A crank swings through 126°, by hand up to its dead centre and thrown by springs beyond it. This part turns that swing into the 25 mm stroke of a switch's contact carrier, both ways. Heights count from the switch's back.

- Crank: two opposite dogs, 8 mm wide, 12 to 16.6 mm from the axis, reaching down to 58. At dead centre, mid-swing, they stand over the rollers.
- Carrier: two opposite rollers, 10 mm diameter, 5 wide, centred 14.1 mm from the axis; height 20.5 open, 45.5 closed, with 3.5 mm of overrun each way.
- Bearings: a fixed boss of 17.6 mm from 11.6 to 16.7; a hole of 33.6 from 63 to 65. The driver lies above 65.2.
- A sleeve of 34.2 mm bore surrounds it.
- Shaft: 12 mm square, 17 across its corners, runs up through the part from the boss and turns independently of it.
- Torque: 5 N m at 10° past dead centre, 14.5 at 45°, 12 at the end.
- Closing takes 280 N from 12 to 18 mm of travel. Contacts may stick on opening.
- In the last 20° before dead centre the carrier may not creep 3 mm.

The stroke runs along the axis of the swing, so a drum cam does it in one piece: 33.2 mm across, bored 18 to turn on the boss. Each roller runs in its own closed loop, with one flank for closing and one for opening.

The carrier rests until 10° past dead centre. Over the next 5° the flank averages 0.24 mm a degree, so even 6 N m gives about 440 N before friction to free a sticking contact. It steepens to 0.51 where the torque is high. On the closing load that still gives about 485 N before friction, against 280.

An island in each loop stands 2.5 mm from the resting roller and bars the carrier as the crank nears dead centre.

Each roller presses with about 560 N on a 4.6 mm line, some 940 MPa. That calls for 42CrMo4 at 52 HRC. The loops would be slow to mill, so the cam is investment cast and then hardened. Notches 8.2 mm wide in its head take the dogs.

The model, in FreeCAD:

```python
"""Cam. A hardened drum that turns freely round the shaft, with a closed loop for each of the carrier's rollers; the crank's dogs stand in its notches.
While the springs are wound, the island in each loop passes the roller and bars the carrier from closing, or from opening.
The roots of flanks and islands are cast with a radius of 0.5, and drawn sharp"""

import FreeCAD as App
import Part
from FreeCAD import Vector
from math import degrees, radians

ROOT_R, EDGE_R = 1, 1
PLAY = 0.2  # a side, round what sits or runs in a moulding
SEAT_PLAY = 0.3  # a side, round what is screwed down in a moulding
END_PLAY = 0.4  # lengthwise, for what lies between two pieces
SIDES = (-1, 1)
HALF_TURNS = (0, 180)
SWITCH_FLOOR = 4
GAP, LAND = 10, 7  # between the switch's contacts when open; where they lie flat on flat when closed
HORN_H = 2
BEVEL_H = 6
STROKE = GAP + HORN_H + BEVEL_H + LAND
OVERRUN = 3.5  # room beyond each end of the stroke, in which the buffers stop the carrier
CARRIER_Z = SWITCH_FLOOR + OVERRUN
HIGHEST_Z = CARRIER_Z + STROKE + OVERRUN
ROLLER_D = 10
ROLLER_W = 5
ROLLER_Y = 14.1
ROLLER_Z = 13
CRANK_END = 63  # of the crank, to each side of the dead centre
FLANK = ((3, -0.8), (10, 0), (15, 1.2), (20, 3.1), (25, 5.5), (35, 10.6), (49, 17.8), (CRANK_END, STROKE), (71, 29.1))
ISLAND_X, ISLAND_GAP = (0, 4.1), 2.5  # its rear face across the track, and how far it stands off the resting roller
CAM_R, CAM_Z, CAM_HUB_D, CAM_BORE, CAM_LAND = 16.6, 12, 22.2, 18, 0.3
CRANK_T = 10
DRIVE_Z = 76
CRANK_Z = DRIVE_Z - CRANK_T / 2
DOG_W, DOG_Y, DOG_Z = 8, 12, 58
DRIVER_T = 5.6
DRIVER_Z = CRANK_Z - PLAY - DRIVER_T

ORIGIN, Z_AXIS = Vector(0, 0, 0), Vector(0, 0, 1)


def disc(d, z0, z1):
    return Part.makeCylinder(d / 2, z1 - z0, Vector(0, 0, z0))


def block(w, h, z0, z1, y=0):
    """A box from z0 to z1, centred on (0, y)."""
    return Part.makeBox(w, h, z1 - z0, Vector(-w / 2, y - h / 2, z0))


def cam_track(side, far_z, stations=48):
    """The room beside a flank, as far as the height far_z; side is 1 for closing and -1 for opening."""
    start = CARRIER_Z + ROLLER_Z + (0 if side > 0 else STROKE)
    curve = Part.BSplineCurve()
    curve.interpolate([Vector(ROLLER_Y * radians(turn), travel, 0) for turn, travel in FLANK])
    path = curve.toShape()
    y0, y1 = ROLLER_Y - ROLLER_W + 0.5, ROLLER_Y + ROLLER_W - 0.5
    sections = []
    for k in range(stations + 1):
        u = path.getParameterByLength(path.Length * k / stations)
        centre, ahead = path.valueAt(u), path.tangentAt(u)
        x = -side * ahead.y * ROLLER_D / 2
        z = start + side * (centre.y - ahead.x * ROLLER_D / 2)
        place = App.Rotation(Z_AXIS, side * degrees(centre.x / ROLLER_Y))
        corners = [place.multVec(Vector(x, *p)) for p in ((y0, z), (y1, z), (y1, far_z), (y0, far_z))]
        sections.append(Part.makePolygon(corners + corners[:1]))
    return Part.makeLoft(sections, True, False, False, 8)


top, ceiling = DRIVER_Z - CAM_LAND, HIGHEST_Z + ROLLER_Z + ROLLER_D / 2 + SEAT_PLAY
middle, half = CARRIER_Z + ROLLER_Z + STROKE / 2, (STROKE - ROLLER_D) / 2 - ISLAND_GAP
tracks = [cam_track(1, ceiling), cam_track(-1, SWITCH_FLOOR)]

corners = [Vector(s * x, 0, middle - s * half) for s in SIDES for x in ISLAND_X]
island = Part.Face(Part.makePolygon(corners + corners[:1])).extrude(Vector(0, CAM_R, 0))
island = island.makeFillet(EDGE_R / 2, [e for e in island.Edges if e.BoundBox.YLength > CAM_R / 2])
island = island.common(disc(2 * CAM_R - PLAY, CAM_Z, top))

cam = disc(2 * CAM_R, CAM_Z, top)
cam = cam.cut(block(ROLLER_W + 2 * ROOT_R, 3 * CAM_R, CAM_Z, ceiling + SEAT_PLAY))
for turn in HALF_TURNS:
    for track in tracks:
        cam = cam.cut(track.rotated(ORIGIN, Z_AXIS, turn))
    cam = cam.fuse(island.rotated(ORIGIN, Z_AXIS, turn)).removeSplitter()
cam = cam.fuse(disc(CAM_HUB_D, CAM_Z, DRIVER_Z)).removeSplitter()
for side in SIDES:
    notch = block(DOG_W + PLAY, 2 * (CAM_R - DOG_Y + SEAT_PLAY), DOG_Z - END_PLAY, top, side * CAM_R)
    notch = notch.makeFillet(ROOT_R / 2, [e for e in notch.Edges if e.BoundBox.ZLength > 1])
    cam = cam.cut(notch)
cam = cam.cut(disc(CAM_BORE, CAM_Z, DRIVER_Z))

result = cam.removeSplitter()
Part.show(result)
```
